This plate closes the servo space in the round base of a robot arm, 120 mm across. Heights count from the tops of three bracket blocks on which it rests; distances are from the base's axis, along and beside three directions 120° apart.

In each direction a servo case lies 11 to 34 mm out and 12.4 to 46.4 mm to one side, clockwise seen from above, with its top at +4.4 mm. Its 16 mm horn, on the pinion's axis, lies 34 to 37 mm out, and the pinion's teeth run on over its rim, inward to 35.8 mm out. The bracket's wall behind it, 8 to 11 mm out, ends at +4.8 mm and needs holding down. Screw heads stand 1.65 mm out behind the wall, and at two of the servos the wires of a 9.5 mm plug leave there toward the axis, at +1.7 mm and 35.4 mm to the same side. A toothed fan swings 37 to 45 mm out, with a tip radius of 28.8 mm about an axis at +25 mm, and meets a 23.7 mm pinion whose axis is at −5.6 mm, 21.9 mm to the same side. Three printed posts, one piece with the floor, have shoulders at −3 mm and 6 mm spigots, 53 mm out and 40° anticlockwise from those directions. A cover rests at +6 mm, clamped by M3 screws through the posts. Wires with 9.5 mm plugs pass up the middle. Five a year.

The cover's height makes this a disc 6 mm thick. The servos and bracket walls stand up into it, so it has pockets 4.8 mm deep: the walls bear on the pocket's ceiling and the cases clear it by 0.4 mm. That leaves a skin of 1.2 mm. Printed in PLA on its top face, the pockets open upward and need no support.

Three slots, 12.6 mm wide and about 61 mm long, let the fans down to their pinions with 2 mm or more at each side, and clear the inner ends of the pinions' teeth by 0.8 mm. Collars 3 mm high reach down to the posts' shoulders. Floor and frame are separate prints and may shrink differently, so the spigot holes are radial slots of 6.2 x 6.8 mm: together they centre the plate without binding.

Small tabs 5 mm high lead the servos into their pockets as the plate goes on. A 24 mm hole passes the plugs, within a hollow 64 mm across and as deep as the pockets, so that the middle too is only a 1.2 mm skin.

CAD program (build123d, mm):

```python
"""Base frame.

A drum is a round servo housing such as this base, and a sector is its toothed fan. LOWER is this base;
UPPER, and the sizes of links and cross pivots in Stage, belong to the arm above it and don't shape this plate."""

import math
from dataclasses import dataclass
from build123d import *

PLAY = 0.3  # between printed pieces that slip together
LEAD_IN = 0.4  # chamfer at mouths and on the plates' edges
BOSS_H = 0.7
END_PLAY = 0.2  # of a fan's hub between the two bosses that guide it
SIDE_GAP = BOSS_H + END_PLAY / 2
EYE_D = 13  # of a fan's hub
RADIAL_W = EYE_D  # over the bearings of a radial pivot
MODULE = 1.5
PINION_TEETH, PINION_SHIFT, SECTOR_SHIFT = 13, 0.4, 0.2
GEAR_W, SLOT_PLAY = 8, 1
CROWN_H = 1.2
PINION_R = MODULE * (PINION_TEETH / 2 + PINION_SHIFT + 1)
SERVO_W, SERVO_L, SERVO_H = 20, 34, 26
SERVO_NEAR = 9.5  # from the output's axis to the nearer end
HORN_H = 3
SOCKET_Y = -13.5
PLUG_W = 9.5
BLOCK_FROM = 10.6
WALL_T = 3
WALL_PAST = 1
WALL_BACK = -SERVO_H - WALL_T
AXIS_H = SERVO_W / 2 + 0.4  # the servo hangs clear of floor and frame, and finds its place on the axle before its screws are tightened
POST_D, POST_ANGLE, COLLAR_H = 8, 40, 3
GUIDE_L, GUIDE_T, GUIDE_H = 8, 2.5, 5  # tabs under the frame that lead the servos into their pockets
SPIGOT_D = 6
SPIGOT_PLAY = 0.2
SPIGOT_SLOT = 0.6  # the base's posts are part of its floor, so their holes are this much longer along the radius
HEAD_ROOM, WIRE_ROOM = 2.3, 8  # behind a bracket's wall
FRAME_HOLLOW = 64
CABLE_HOLE = 12  # passes a plug
LEGS = (0, 120, 240)


@dataclass(frozen=True)
class Stage:
    name: str
    plate_d: float
    floor_d: float
    floor_t: float
    gap: float  # between floor and frame
    frame_t: float
    top_t: float
    post_r: float
    horn: float  # from the drum's axis to the servo's horn
    teeth: int  # of the sector's full circle
    sector_teeth: int
    rise: float  # of the radial pivots over the top plate
    circle: float  # radius on which the cross pivots lie
    offset: float  # from a radial to its cross pivot; it keeps the distance between the sphere centres within 1.5%
    link: float  # between a link's pivots
    bow: float
    flat: float  # length of the bow's middle
    bar: float  # thickness of the bow
    bridge: float  # thickness of a fork's bridge
    cross_w: float  # over the bearings of a cross pivot
    bend: float

    @property
    def tip_r(self):
        return MODULE * (self.teeth / 2 + SECTOR_SHIFT + 1)

    @property
    def root(self):
        """From the drum's axis to the middle of a sector's hub."""
        return self.horn + GEAR_W - RADIAL_W / 2

    @property
    def height(self):
        return self.floor_t + self.gap + self.frame_t + self.top_t

    @property
    def drop(self):
        """How far the pinion's axis lies below the sector's."""
        return self.gap + self.frame_t + self.top_t + self.rise - AXIS_H

    @property
    def side(self):
        """How far the pinion's axis lies beside the sector's."""
        return math.sqrt((self.tip_r + PINION_R - 2 * MODULE) ** 2 - self.drop**2)


LOWER = Stage("lower", plate_d=120, floor_d=117, floor_t=6, gap=16, frame_t=6, top_t=5, post_r=53, horn=37, teeth=36, sector_teeth=12, rise=14,
              circle=30, offset=21, link=88, bow=44, flat=25, bar=8, bridge=6, cross_w=14, bend=86)
UPPER = Stage("upper", plate_d=100, floor_d=100, floor_t=4, gap=18, frame_t=4, top_t=3, post_r=45, horn=29, teeth=26, sector_teeth=11, rise=12,
              circle=27, offset=19.5, link=76, bow=37, flat=24, bar=6, bridge=4, cross_w=12, bend=90)
UP = (Align.CENTER, Align.CENTER, Align.MIN)
DOWN = (Align.CENTER, Align.CENTER, Align.MAX)


def plate(d, thickness, hole, at=(0, 0)):
    """A round plate on z = 0 with a hole for the cables, its edges broken."""
    with BuildPart(mode=Mode.PRIVATE) as disc:
        Cylinder(d / 2, thickness, align=UP)
        with Locations(at):
            Hole(hole / 2)
        chamfer(disc.edges().filter_by(GeomType.CIRCLE), LEAD_IN)
    return disc.part


def sector_slots(stage, outer):
    """The three slots through which the sectors reach their pinions; outer is measured from the horn."""
    reach = math.sqrt((stage.tip_r + SLOT_PLAY) ** 2 - stage.rise**2)
    back, inner = stage.side + PINION_R + SLOT_PLAY, CROWN_H + SIDE_GAP
    with BuildSketch(mode=Mode.PRIVATE) as slots:
        for leg in LEGS:
            with Locations(Rot(Z=leg) * Pos(stage.horn - inner, -back)):
                RectangleRounded(outer + inner, reach + back, 0.5, align=(Align.MIN, Align.MIN))
    return slots.sketch


def spigot_slots():
    """Three radial slots, which centre a plate on the base's posts however differently the two prints shrink."""
    with BuildSketch(mode=Mode.PRIVATE) as slots:
        with PolarLocations(LOWER.post_r, 3, POST_ANGLE):
            SlotCenterToCenter(SPIGOT_SLOT, SPIGOT_D + SPIGOT_PLAY)
    return slots.sketch


def bracket_places(stage):
    """Where a drum's three brackets stand, on the floor's top."""
    return [Rot(Z=leg) * Pos(stage.horn, -stage.side, stage.floor_t) for leg in LEGS]


def drum_frame(stage):
    """Lies over the servos and on their brackets, its underside on z = 0; its pockets stop short of its top face."""
    places = [at * Pos(Z=-stage.floor_t) for at in bracket_places(stage)]
    with BuildPart(mode=Mode.PRIVATE) as frame:
        add(plate(stage.plate_d, stage.frame_t, CABLE_HOLE if stage is UPPER else 2 * CABLE_HOLE))
        with Locations(*[at * Pos(2 * PLAY - HORN_H, SERVO_NEAR - SERVO_L + 3) for at in places]):
            Box(GUIDE_T, GUIDE_L, GUIDE_H, align=(Align.MIN, Align.MIN, Align.MAX))
        with PolarLocations(stage.post_r, 3, POST_ANGLE):
            Cylinder(POST_D / 2 + 0.5, COLLAR_H, align=DOWN)
        extrude(sector_slots(stage, BLOCK_FROM), amount=stage.frame_t, mode=Mode.SUBTRACT)
        with BuildSketch():  # pockets for servo, wall, horn and the upper plug's wires
            with Locations(*[at * Pos(WALL_BACK - HEAD_ROOM, SERVO_NEAR + 2 * PLAY) for at in places]):
                RectangleRounded(HEAD_ROOM - WALL_BACK - HORN_H + 2 * PLAY, SERVO_L + WALL_PAST + 3 * PLAY, 0.5, align=(Align.MIN, Align.MAX))
            with Locations(*[at * Pos(-HORN_H / 2) for at in places]):
                Rectangle(HORN_H, 2 * (PINION_R + SLOT_PLAY))
            with Locations(*[at * Pos(WALL_BACK, SOCKET_Y + 3) for at in places]):
                RectangleRounded(2 * WIRE_ROOM, PLUG_W + 6, 2)
            if stage is LOWER:
                Circle(FRAME_HOLLOW / 2)
        extrude(amount=2 * AXIS_H - stage.gap, mode=Mode.SUBTRACT)
        with PolarLocations(stage.post_r, 3, POST_ANGLE):
            Hole((SPIGOT_D + SPIGOT_PLAY) / 2)
    return frame.part


with BuildPart() as frame:
    add(drum_frame(LOWER))
    extrude(spigot_slots(), amount=LOWER.frame_t, both=True, mode=Mode.SUBTRACT)

result = frame.part
```
